- Holds water and detergent up to 80 °C while its floor vibrates near 40 kHz. At least 1.3 L to the brim.
- Datum: centre of the opening, at rim height.
- Case walls: 161 x 147 mm outside, at least 157.8 x 145.4 mm clear inside, top edges 1.3 mm below the datum. The tank hangs on them, bedded in silicone, and must throw drips clear.
- Basket: wire handles lie over the rim at both ends and hook down with 181 mm between them. Their legs reach 146.4 mm across at 30 mm down; the tray, 119 x 105 mm at its floor, hangs 59 mm down and must not touch the tank floor.
- Under the floor, on flat metal: a transducer 48 mm across at the centre, a 26 x 50 mm heater centred 49 mm to one side, and a sensor and an earth stud opposite.
- Carries about 30 N.
- 20,000 a year.

Warm detergent and cavitation call for a seamless tank, so it is deep drawn from 0.8 mm 304. Drawing asks for 25 mm corners, a 10 mm floor radius and walls drafted 2 degrees. It also asks for rounded bends at the step below the rim, as the sheet can't follow sharp ones: each has a 2.8 mm radius on the water side, like the mouth.

The 70 mm depth leaves 11 mm under the basket. Inside it measures 150 x 137 mm below a 2 mm step, and the floor keeps about 126 x 113 mm flat for the transducer and heater. The foot of the step, 9 mm below the rim, marks the highest fill at 1.18 L; the brim holds about 1.37 L.

The rim is 176 x 162 mm, 7.5 mm beyond the case all round and 2.6 mm inside each basket hook. Its flat flange carries the handles. Outside that a skirt slopes down to a lip 4.3 mm below the top, which sheds drips and forms a trough for silicone when the tank is upside down.

CAD program (FreeCAD, mm):

```python
"""Tank."""

from math import cos, radians, sin, tan

import FreeCAD as App
import Part
from FreeCAD import Vector

RIM_W = 176
RIM_D = 162
RIM_R = 12
LIP, SKIRT_SLOPE, SKIRT_R = 1.8, 25, 1.6
TANK_T, TANK_SKIRT = 0.8, 4.3
TANK_W, TANK_D, TANK_R, TANK_H, TANK_DRAFT = 150, 137, 25, 70, 2
STEP, STEP_H, MOUTH_R, FLOOR_R = 2, 7, 2.8, 10


def sunk(r, z, a, b, depth):
    """The profile's corner (r, z) between faces that look a and b degrees up, with both sunk by the depth."""
    middle, half = radians(a + b) / 2, radians(a - b) / 2
    return Vector(r - depth * cos(middle) / cos(half), 0, z - depth * sin(middle) / cos(half))


def run_round(corners, x, y):
    """A profile run along two sides and round a corner, then mirrored. Its first two corners are on the axis."""
    top, bottom = corners[0].z, corners[1].z
    centre, up = Vector(x, y, 0), Vector(0, 0, 1)
    end = Part.Face(Part.makePolygon(corners + corners[:1])).translated(centre)
    side = end.rotated(centre, up, 90)
    quarter = Part.makeBox(x, y, top - bottom, Vector(0, 0, bottom)).multiFuse([
        end.extrude(Vector(0, -y, 0)),
        side.extrude(Vector(-x, 0, 0)),
        end.revolve(centre, up, 90),
    ])
    half = quarter.fuse(quarter.mirror(Vector(0, 0, 0), Vector(0, 1, 0)))
    return half.fuse(half.mirror(Vector(0, 0, 0), Vector(1, 0, 0))).removeSplitter()


def level_edges(shape, z, width, depth):
    """The edges at height z whose ends are within a centred rectangle."""
    return [e for e in shape.Edges
            if all(abs(v.Z - z) < 0.01 and abs(v.X) < width / 2 and abs(v.Y) < depth / 2 for v in e.Vertexes)]


def rim_form(skirt, sheet, margin, depth):
    """A block whose top, the depth below z = 0, is a rim: flat flange, sloping skirt and lip, run on by the margin."""
    lip_z, lip_r = sheet - skirt, RIM_R - LIP
    bottom = lip_z - TANK_H - 20 - margin
    form = run_round([
        Vector(0, 0, -depth),
        Vector(0, 0, bottom),
        Vector(RIM_R + margin, 0, bottom),
        Vector(RIM_R + margin, 0, lip_z - depth),
        sunk(lip_r, lip_z, 90, SKIRT_SLOPE, depth),
        sunk(lip_r + lip_z * tan(radians(SKIRT_SLOPE)), 0, 90, SKIRT_SLOPE, depth),
    ], RIM_W / 2 - RIM_R, RIM_D / 2 - RIM_R)
    form = form.makeFillet(SKIRT_R + depth, level_edges(form, lip_z - depth, RIM_W - LIP, RIM_D - LIP))
    return form.makeFillet(SKIRT_R + sheet - depth, level_edges(form, -depth, RIM_W, RIM_D))


def tank_hollow(depth):
    """The room in the tank, with its walls and floor sunk by the depth."""
    lean, wall = tan(radians(TANK_DRAFT)), 180 - TANK_DRAFT
    foot = sunk(TANK_R, -STEP_H - STEP, 135, wall, depth)
    head = sunk(TANK_R + STEP, -STEP_H, 135, wall, depth)
    room = run_round([
        Vector(0, 0, -depth),
        Vector(0, 0, -TANK_H - depth),
        sunk(TANK_R - (TANK_H - STEP_H - STEP) * lean, -TANK_H, 90, wall, depth),
        foot,
        head,
        sunk(TANK_R + STEP + STEP_H * lean, 0, 90, wall, depth),
    ], TANK_W / 2 - TANK_R, TANK_D / 2 - TANK_R)
    room = room.makeFillet(FLOOR_R + depth, level_edges(room, -TANK_H - depth, TANK_W, TANK_D))
    # The step's two bends turn opposite ways, so the depth shrinks one radius and widens the other
    room = room.makeFillet(MOUTH_R - depth, level_edges(room, foot.z, TANK_W + 10, TANK_D + 10))
    return room.makeFillet(MOUTH_R + depth, level_edges(room, head.z, TANK_W + 10, TANK_D + 10))


def tank_form(depth=0, margin=0):
    rim, room = rim_form(TANK_SKIRT, TANK_T, margin, depth), tank_hollow(depth)
    form = rim.cut(room)
    return form.makeFillet(MOUTH_R - depth, level_edges(form, -depth, TANK_W + 10, TANK_D + 10))


form = tank_form()
sheet = TANK_T

result = form.cut(tank_form(sheet, 5))
Part.show(result)
```
